Job: hold a hardened bush between the two cheeks of a plier handle, permanently. The bush is 9.02 mm long with a 3.0 mm bore, and a slotted jaw tail slides on its outside. The cheeks are 1.5 mm thick with 3.0 mm holes, so the stack measures 12.02 mm. The cheeks must end up tight on the bush.

The jaw presses on the bush with up to 1.0 kN, square to the axis. The ends are exposed to the user's hand, indoors. Each tool has two, so 20,000 a year.

Nothing turns on this pin, so it can be a plain rivet that squeezes the stack solid; the bush sets the spacing and no shoulder is needed. It is cold headed from 23MnB4 wire, soft enough to set, and nickel plated.

The shank is 2.9 mm, which drops easily through the 3.0 mm holes and bore. The 1.0 kN splits between two cheeks: 500 N on 6.6 mm² is 76 MPa in shear. The made head is 5.4 mm across and 1.3 mm high, under twice the wire's diameter, so it forms easily. The far end is spun down to a head 4.8 mm across and 1.1 mm high until both cheeks seat on the bush. Both rims are rounded by 0.5 mm, as fingers touch them.

CAD program (FreeCAD, mm):

```python
"""Guide pin."""

import FreeCAD as App
import Part
from FreeCAD import Vector

JAW_T = 9
SHEET = 1.5
SIDE_PLAY = 0.01
CHEEK = JAW_T / 2 + SIDE_PLAY + SHEET
HEAD_R = 0.5
GUIDE_HOLE = 3
GUIDE_PLAY = 0.1
GUIDE_PIN = [(5.4, 1.3), (GUIDE_HOLE - GUIDE_PLAY, 2 * CHEEK), (4.8, 1.1)]


def stack(top, steps):
    """A round piece of steps (diameter, length), from the height top downward."""
    parts = []
    for d, length in steps:
        top -= length
        parts.append(Part.makeCylinder(d / 2, length, Vector(0, 0, top)))
    return parts[0].multiFuse(parts[1:]).removeSplitter()


steps = GUIDE_PIN
top = steps[0][1]
bottom = top - sum(length for d, length in steps)

pin = stack(top, steps)
rims = [
    e for e in pin.Edges
    if min(abs(e.CenterOfMass.z - top), abs(e.CenterOfMass.z - bottom)) < 1e-4
]
result = pin.makeFillet(HEAD_R, rims)
Part.show(result)
```
